The last piece of a cobot's wrist, between its clamp and the gripper. Datum: tool face, depths in mm behind it; 0° is the side from which the clamp is tightened.
- Tool: ISO 9409-1-50-4-M6, 31.5 recess; locating pin 6 at 225°.
- Clamp: 83 flange seating at depth 43; 62 collar reaching forward to 17.5. Eight M4 screws on a 73 circle from 20°, 8 mm of thread; one 4 dowel on it at 222.5°.
- Two M5 pinch screws, heads 8.5, at depths 23.25 and 34.75, lying 21.7 from the axis toward 90°. A driver must reach them.
- The wrist's outside is 91 across and ends at depth 63.
- An M8x1 gripper socket at 67.5°, depth 14; its cable comes up the axis.
- Payload 10 kg, peak moment 70 Nm.
- Indoors, visible. 400 a year.

Everything but the holes, slot and socket lies round one axis, so I turn it from 6061 bar, from both ends. The outside is 91 mm, flush with the wrist, and the piece is 62 mm long, which leaves a 1 mm running gap.

From behind, an 83 mm bore centres the clamp's flange inside a 4 mm wall. A 64 mm bore then clears the collar by 1 mm all round. A 36 mm room in front of it lets the cable turn to the socket, and 4 mm of metal closes it behind the tool recess.

The tool face is a 63 mm rim, 6 mm high. Its 50 mm circle has seven M6 threads, the standard's four among them, and one 6 mm pin hole. At 70 Nm, four screws see at most 2 x 70 / (4 x 0.025) = 1,400 N each.

A 21.5 x 10 mm slot in the side gives the driver both pinch screws. The gripper socket sits on a face sunk 2 mm. Paint covers the visible surfaces.

The part in CadQuery (millimetres):

```python
"""Tool flange. z runs toward the tool and the tool face is at z = 84, so a depth d behind it lies at z = 84 - d. 0° is +X, 90° is +Y."""

import math
import cadquery as cq

FLANGE_OUT = 160
J6_SEAM = 98
FLANGE_D, FLANGE_EDGE, FLANGE_ROOM = 91, 3, 36
TOOL_RIM, TOOL_RIM_H, TOOL_RECESS, TOOL_CIRCLE = 63, 6, 31.5, 50  # ISO 9409-1-50-4-M6
TOOL_SOCKET, TOOL_SOCKET_ANGLE, TOOL_SOCKET_BACK = 8, 67.5, 14  # M8x1, sunk in the flange's top side
CLAMP_SCREWS, CLAMP_PHASE, DOWEL_ANGLE, DOWEL, DOWEL_IN = 8, 20, 222.5, 4, 5
CROSS_SLIT = (0.5, 2.5)
PINCH_BITE = 0.8
CAP_HEAD = {5: 8.5}
PITCH = {4: 0.7, 6: 1, 8: 1.25}
DRILL_POINT = 0.3

# The small arm joint
output_h = 25
hub = (81, 6, 3)  # diameter, thickness, lip
clamp = (40, 62, 83, 5)  # bore, outside, flange's diameter and thickness
clamp_screws = (73, 4, 12)  # circle, thread, length
pinch = 5  # thread

seam = output_h - hub[2]
clamp_seat = output_h + hub[1] + clamp_screws[1] + 1 + clamp[3]
clamp_room = min(clamp[1] + 2, clamp_screws[0] - DOWEL - 5)  # the link's bore round the collar leaves 2.5 mm beside the dowel
pinch_pitch = CAP_HEAD[pinch] + 3
pinch_y = (clamp[0] + pinch) / 2 - PINCH_BITE
pinch_middle = clamp_seat + CROSS_SLIT[1] + pinch_pitch
clamp_end = pinch_middle + pinch_pitch

FLANGE_TURN = 135  # the tool's pin hole stands at minus this angle, which is 225°
FLANGE_FACE = FLANGE_OUT - J6_SEAM + seam


def broken(points):
    """A closed outline in which a point (r, z, c) becomes a chamfer of c."""
    out = []
    for k, p in enumerate(points):
        near = (points[k - 1], points[(k + 1) % len(points)])
        out += [tuple(p[i] + (q[i] - p[i]) * p[2] / math.dist(p[:2], q[:2]) for i in (0, 1)) for q in near] if len(p) > 2 else [p]
    return out


def spun(points):
    """A turned piece, from (radius, z) points."""
    return cq.Workplane("XZ").polyline(broken(points)).close().revolve(360, (0, 0, 0), (0, 1, 0))


def drill(places, d, depth, thread=0, thread_depth=0):
    """Cuts a drilled hole with a conical end, and its thread if any, at each point on the stack."""
    steps = [(thread / 2, -thread_depth), (d / 2, -thread_depth)] if thread else []
    tool = spun([(0, 0), ((thread or d) / 2, 0), *steps, (d / 2, -depth), (0, -depth - DRILL_POINT * d)]).val()
    return places.eachpoint(lambda loc: tool.moved(loc), True, "cut")


def tapped(places, thread, length):
    """Blind tapped holes, drilled three pitches deeper than their thread."""
    return drill(places, round(thread - PITCH[thread] + 0.01, 1), length + 3 * PITCH[thread], thread, length)


FLANGE_SHOULDER, FLANGE_FLOOR, FLANGE_BORE = FLANGE_FACE - TOOL_RIM_H, FLANGE_FACE - TOOL_RIM_H - 4, clamp_room
FLANGE_PROFILE = [(0, FLANGE_FLOOR), (FLANGE_ROOM / 2, FLANGE_FLOOR), (FLANGE_ROOM / 2, clamp_end + 0.5), (FLANGE_BORE / 2, clamp_end + 0.5),
                  (FLANGE_BORE / 2, clamp_seat, 0.4), (clamp[2] / 2, clamp_seat),
                  (clamp[2] / 2, seam, 0.5), (FLANGE_D / 2, seam, 0.3), (FLANGE_D / 2, FLANGE_SHOULDER, FLANGE_EDGE),
                  (TOOL_RIM / 2, FLANGE_SHOULDER), (TOOL_RIM / 2, FLANGE_FACE, 0.8), (TOOL_RECESS / 2, FLANGE_FACE, 0.5),
                  (TOOL_RECESS / 2, FLANGE_SHOULDER), (0, FLANGE_SHOULDER)]
TOOL_SOCKET_SUNK, TOOL_SOCKET_FACE, TOOL_SOCKET_L, TOOL_LEAD_HOLE = 2, 10, 6, 4.2

piece = spun(FLANGE_PROFILE)

# The way in for both pinch screws and their driver
key_width = CAP_HEAD[pinch] + 1.5
window = (
    cq.Workplane("YZ", origin=(0, pinch_y, pinch_middle))
    .slot2D(pinch_pitch + key_width, key_width, 90)
    .extrude(clamp[1])
)
piece = piece.cut(window)

# The tool's pin hole and screw holes
tool_face = cq.Workplane("XY", origin=(0, 0, FLANGE_FACE))
piece = drill(piece.copyWorkplane(tool_face).polarArray(TOOL_CIRCLE / 2, -FLANGE_TURN, 360, 1), 6, 9)
piece = tapped(piece.copyWorkplane(tool_face).polarArray(TOOL_CIRCLE / 2, 45 - FLANGE_TURN, 270, 7), 6, 9)

# In the floor that the clamp is bolted on; seen from behind, so angles run the other way
seat = cq.Workplane(cq.Plane((0, 0, clamp_seat), (1, 0, 0), (0, 0, -1)))
circle, thread, length = clamp_screws
piece = tapped(
    piece.copyWorkplane(seat).polarArray(circle / 2, -CLAMP_PHASE, 360, CLAMP_SCREWS),
    thread,
    length - clamp[3] + 1.5 * PITCH[thread],
)
piece = drill(piece.copyWorkplane(seat).polarArray(circle / 2, -DOWEL_ANGLE, 360, 1), DOWEL + 0.02, DOWEL_IN + 1.5)

# The tool's socket, with its sunk face and lead hole
angle = math.radians(TOOL_SOCKET_ANGLE)
socket_r = FLANGE_D / 2 - TOOL_SOCKET_SUNK
socket = cq.Workplane(cq.Plane(
    (socket_r * math.cos(angle), socket_r * math.sin(angle), FLANGE_FACE - TOOL_SOCKET_BACK),
    (0, 0, 1),
    (math.cos(angle), math.sin(angle), 0),
))
piece = piece.cut(socket.circle(TOOL_SOCKET_FACE / 2).extrude(2 * TOOL_SOCKET_SUNK))
piece = drill(piece.copyWorkplane(socket).pushPoints([(0, 0)]), TOOL_SOCKET - 1, TOOL_SOCKET_L + 3, TOOL_SOCKET, TOOL_SOCKET_L + 1.5)
piece = drill(piece.copyWorkplane(socket).pushPoints([(0, 0)]), TOOL_LEAD_HOLE, (FLANGE_D - FLANGE_ROOM) / 2)

result = piece
```
